- Carries a cable trough alongside a gantry's raised runway beam.
- Datum: the runway's vertical outer face, at the level of the trough's underside.
- The trough is 160 wide and lies from 60 to 220 out from the face. Its underside is flat.
- The runway's face is flat from 125 above the datum to 163 below it.
- Three brackets hold each 2,200 length of trough.
- Load: about 150 N of trough, chain and hoses on each; 1 kN at the trough's outer edge if a fitter leans on it.
- Dry hall, oily dust.
- Needed: 24 a year.

A fitter's 1 kN at the outer edge decides this piece, not the cables. I use a 10 mm S355 plate standing on edge, laser-cut and welded to the runway and the trough.

The top edge is straight and 220 long, so it supports the trough's full width. The depth falls from 90 at the runway to 15 at the tip, since the bending moment falls the same way. The worst section isn't the root. It lies 44 mm from the tip, where the plate is 30 deep: 44 N m / (10 x 30² / 6) = 29 MPa. At the root it is only 16 MPa.

A folded angle would need a second operation and a gusset to do the same. This outline has four straight cuts and no holes, and the same plate fits at every place.

The model, in OpenSCAD:

```openscad
// Trough bracket.

$fn = 96;

trough_bracket = [[0, 0], [-220, 0], [-220, -15], [0, -90]];
trough_bracket_t = 10;

linear_extrude(height = trough_bracket_t)
    polygon(trough_bracket);
```
